- Holds a leak sensor over a small sump in a cabinet's floor, looking down.
- Datum: the sump's centre, at the floor's upper face.
- The sump is 66 mm across and its bottom is 13 mm below the datum. The floor is PP.
- Gutters 10 mm wide run into it from front and rear and must stay open.
- The sensor has an M18 x 1 thread. Its face is 20 mm ahead of its shoulder and should stand 2 to 5 mm above the sump's bottom.
- Load: the 45 g sensor and a light tug on its cable.
- Isopropanol and water may lie here.
- 20 a year.

The sensor's shoulder rests on the bar, so the bar's thickness sets the gap. A 10 mm bar puts the sensing face 10 mm below the floor's upper face, which is 3 mm above the sump's bottom. It also gives ten turns of the M18 x 1 thread.

The bar lies from left to right, across the line of the gutters. It is 40 mm wide over the 66 mm sump, so 13 mm stays open at front and at rear, where the liquid comes in. Its length of 100 mm leaves 17 mm on the floor at each end for welding.

PP sheet suits the floor and the liquids. The outline, with corners rounded to 6 mm, and the central hole are routed together, and the hole is then tapped.

The part in CadQuery (millimetres):

```python
"""Sump bar. The leak sensor looks down from it, with its face 3 above the sump's bottom."""

import cadquery as cq

WALL = 10
CORNER_R = 6
LIQUID_SENSOR_THREAD = 18
SUMP_PAN = 100
SUMP_BAR_W = 40

bar = (
    cq.Workplane("XY")
    .rect(SUMP_PAN, SUMP_BAR_W)
    .extrude(WALL)
    .edges("|Z")
    .fillet(CORNER_R)
    .faces(">Z")
    .workplane(origin=(0, 0, 0))
    .hole(LIQUID_SENSOR_THREAD)
)

result = bar
```
